Where the cable leaves our fibre connector it needs a flexible bend relief, so that a sideways tug of 15 N does not kink it at the housing's edge. It must bend in every direction.

Distances run from the housing's shoulder toward the cable. The shoulder is 6.8 mm across. From it stands a rigid spigot, 5.0 mm across, 4.5 mm long, with a 3.2 mm bore. A bead on it is 5.6 mm across, has a steep face at 1.7 mm and ramps down to nothing at 2.8 mm. The cable comes out in a smooth tube, 2.44 mm across and 2.62 mm at most, which ends 36.8 mm from the shoulder.

The piece is threaded on the cable first and pushed home last, by hand and without glue. Expect -20 to 60 °C. The grade must be V-0. Quantity: 1,000,000 a year.

A soft piece can both stretch over the spigot and bend with the cable, so this is a TPE moulding in a V-0 grade.

Its mouth is 4.85 mm, 0.15 mm under the spigot, and a groove inside takes the bead. The bead's steep face then resists pulling off. The groove is only 0.3 mm deep, so the moulding strips off its core pin.

Outside, a cone falls from 6.8 mm, flush with the shoulder, to 4.0 mm over 16.5 mm. That makes it softer toward the tip. The bore narrows to 2.75 mm there, which still passes the thickest tube.

Seven pairs of slots, 0.5 mm wide and 1.85 mm apart, leave webs 1.3 mm wide. Each pair is turned 90° from the last, so the boot gives up and down as well as sideways. In this arrangement all the slots draw with two mould halves. The bend under 15 N is still to be tested.

The model, in FreeCAD:

```python
"""Boot. Y runs toward the cable, and the housing's shoulder is at y = BOOT_Y, not at 0."""

import FreeCAD as App
import Part
from FreeCAD import Vector

NOSE_EDGE = 0.3
BOOT_Y = 34.2
SPIGOT_D, SPIGOT_BORE, SPIGOT_END, BEAD_Y, BEAD_L, BEAD_H = 5.0, 3.2, 38.7, 35.9, 1.1, 0.3
BOOT_D, BOOT_TIP, BOOT_L, BOOT_BORE = 6.8, 4.0, 16.5, 2.75
BOOT_MOUTH = SPIGOT_D - 0.15  # stretched over the spigot
SLOTS, SLOT_Y, SLOT_PITCH, SLOT_W, SLOT_WEB = 7, 37.4, 1.85, 0.5, 1.3


def spigot(d):
    """The outline of the housing's beaded spigot, or of the boot's mouth."""
    r = d / 2
    return (r, BOOT_Y), (r, BEAD_Y), (r + BEAD_H, BEAD_Y), (r + BEAD_H, BEAD_Y + 0.3), (r, BEAD_Y + BEAD_L), (r, SPIGOT_END)


def boot_bore():
    # With a groove for the spigot's bead
    end = BOOT_Y + BOOT_L
    outline = [(0, BOOT_Y), *spigot(BOOT_MOUTH), (SPIGOT_BORE / 2, SPIGOT_END), (BOOT_BORE / 2, end), (0, end), (0, BOOT_Y)]
    profile = Part.Face(Part.makePolygon([Vector(x, y, 0) for x, y in outline]))
    return profile.revolve(Vector(0, 0, 0), Vector(0, 1, 0), 360)


def boot_cone():
    end = BOOT_Y + BOOT_L
    cone = Part.makeCone(BOOT_D / 2, BOOT_TIP / 2, BOOT_L, Vector(0, BOOT_Y, 0), Vector(0, 1, 0))
    nose = [e for e in cone.Edges if e.BoundBox.YMin > end - 0.01]
    cone = cone.makeFillet(NOSE_EDGE, nose)
    for k in range(SLOTS):  # pairs of slots, each square to the last
        y = SLOT_Y + k * SLOT_PITCH - SLOT_W / 2
        for x in (SLOT_WEB / 2, -SLOT_WEB / 2 - BOOT_D):
            slot = Part.makeBox(BOOT_D, SLOT_W, 2 * BOOT_D, Vector(x, y, -BOOT_D))
            slot.rotate(Vector(0, 0, 0), Vector(0, 1, 0), 90 * k)
            cone = cone.cut(slot)
    return cone


result = boot_cone().cut(boot_bore()).removeSplitter()
Part.show(result)
```
